The wearer of a flip-up face shield sets how stiffly the visor swings with a knob at each temple, gloved and in the rain. Each knob drives a bought M6 x 25 hexagon bolt (ISO 4017, head 10 mm across flats and 4 mm high, pitch 1 mm) through a washer 30 mm across; below that washer's outer face a fixed nut lies from 15.5 to 20.7 mm deep, and a wall that the bolt must not touch is at 22.9 mm. Tightening squeezes a rubber ring by about 0.25 mm, the carton allows the knob to stand out 33 mm, and 200,000 are needed a year.

A bolt pressed into a finished knob could work loose, so the knob is moulded in PA6 round the bolt's head, whose hexagon carries the torque.

The bolt's seat decides the fit. With 3 mm of knob under the head, the bolt reaches 25 - 3 = 22 mm deep. It fills the nut and stops 0.9 mm short of the wall. At 1 mm pitch, a quarter turn gives the 0.25 mm squeeze.

The foot is 31 mm across and covers the washer. The body is 17 mm high, with 15 ribs for a gloved grip. A solid body would sink and cool slowly. It is therefore hollowed from outside by a 22 mm recess, with a hub on three 1.6 mm spokes, and from the foot by a ring-shaped groove. At least 2 mm of plastic covers the bolt's head.

The part in OpenSCAD (millimetres):

```openscad
/* Pivot knob. Moulded round the head of its bolt. */

$fn = 96;

DRAFT = 0.6;
PLAY = 0.2;
BOLT_D = 6;
BOLT_L = 25;
BOLT_HEAD_H = 4;
HEX = 10;
HEX_CHAMFER = 0.6;

KNOB_D = 31;
KNOB_BODY_D = 28.5;
KNOB_TAPER = 2.5;
KNOB_FILLET = 1;

KNOB_RECESS_D = 22;
KNOB_DOME_D = 20;
KNOB_HUB_D = 8.5;
KNOB_DIMPLE_D = 5;
KNOB_SPOKES = 3;
KNOB_SPOKE_T = 1.6;

KNOB_RIBS = 15;
KNOB_RIB_D = 3;

KNOB_H = 17;
KNOB_RIB_H = 14.5;
KNOB_FLANGE = 3;
KNOB_FLOOR = 7;
KNOB_DOME_H = 3.5;
KNOB_WALL = 2.2;
KNOB_CORE_D = 15.5;

EPS = 0.01;

dome_r = (KNOB_DOME_D^2 / 4 + KNOB_DOME_H^2) / (2 * KNOB_DOME_H);

// A round boss that narrows upwards
module drafted(d, h, taper = DRAFT) {
    cylinder(h = h, d1 = d, d2 = d - 2 * h * tan(taper));
}

// A nut or a bolt's head, with chamfered corners.
module hexagon(height) {
    r = HEX / 2 + HEX_CHAMFER + PLAY;
    intersection() {
        rotate_extrude()
            polygon([
                [0, 0],
                [r - HEX_CHAMFER, 0],
                [r, HEX_CHAMFER],
                [r, height - HEX_CHAMFER],
                [r - HEX_CHAMFER, height],
                [0, height]
            ]);
        cylinder(h = height, r = HEX / 2 / cos(30), $fn = 6);
    }
}

module pivot_bolt() {
    hexagon(BOLT_HEAD_H);
    rotate_extrude()
        polygon([
            [0, -BOLT_L],
            [BOLT_D / 2 - HEX_CHAMFER, -BOLT_L],
            [BOLT_D / 2, HEX_CHAMFER - BOLT_L],
            [BOLT_D / 2, EPS],
            [0, EPS]
        ]);
}

function body_r(z) = KNOB_BODY_D / 2 - z * tan(KNOB_TAPER);

// The recessed body, with a rounded rim
module body() {
    // The outline runs past the axis and the base, so that only the rim is rounded
    margin = 2 * KNOB_FILLET;
    recess_r = KNOB_RECESS_D / 2;
    rotate_extrude()
        intersection() {
            offset(r = KNOB_FILLET)
                offset(delta = -KNOB_FILLET)
                    polygon([
                        [-margin, -margin],
                        [body_r(-margin), -margin],
                        [body_r(KNOB_H), KNOB_H],
                        [recess_r, KNOB_H],
                        [recess_r - (KNOB_H - KNOB_FLOOR) * tan(DRAFT), KNOB_FLOOR],
                        [-margin, KNOB_FLOOR]
                    ]);
            square([KNOB_D, KNOB_H + 1]);
        }
}

module ribs() {
    for (i = [0 : KNOB_RIBS - 1])
        rotate(i * 360 / KNOB_RIBS)
            translate([(KNOB_D - KNOB_RIB_D) / 2 - PLAY, 0, 0])
                drafted(KNOB_RIB_D, KNOB_RIB_H, KNOB_TAPER / 2);
}

module dome() {
    rotate_extrude()
        intersection() {
            translate([0, KNOB_FLOOR + KNOB_DOME_H - dome_r])
                circle(r = dome_r);
            translate([0, KNOB_FLOOR - EPS])
                square(dome_r);
        }
}

module spoke() {
    length = KNOB_RECESS_D / 2 + KNOB_FILLET;
    height = KNOB_RIB_H - KNOB_FILLET - KNOB_FLOOR;
    inset = height * tan(DRAFT);
    translate([0, 0, KNOB_FLOOR - EPS])
        linear_extrude(
            height = height + EPS,
            scale = [1 - inset / length, 1 - 2 * inset / KNOB_SPOKE_T]
        )
            translate([0, -KNOB_SPOKE_T / 2])
                square([length, KNOB_SPOKE_T]);
}

module dimple() {
    translate([0, 0, KNOB_RIB_H + EPS])
        mirror([0, 0, 1])
            drafted(KNOB_DIMPLE_D, KNOB_RIB_H - KNOB_FLOOR - KNOB_WALL + EPS);
}

// The groove underneath narrows upwards on both sides
module groove() {
    depth = KNOB_FLOOR - KNOB_WALL;
    difference() {
        translate([0, 0, -EPS])
            drafted(KNOB_RECESS_D + KNOB_FILLET, depth + EPS);
        translate([0, 0, -2 * EPS])
            drafted(KNOB_CORE_D, depth + 3 * EPS, -DRAFT);
    }
}

difference() {
    union() {
        body();
        drafted(KNOB_D, KNOB_FLANGE);
        ribs();

        // In the recess: a dome, and a dimpled hub on three spokes
        dome();
        translate([0, 0, KNOB_FLOOR])
            drafted(KNOB_HUB_D, KNOB_RIB_H - KNOB_FLOOR);
        for (i = [0 : KNOB_SPOKES - 1])
            rotate(i * 360 / KNOB_SPOKES)
                spoke();
    }
    dimple();
    groove();
    translate([0, 0, KNOB_FLANGE])
        pivot_bolt();
}
```
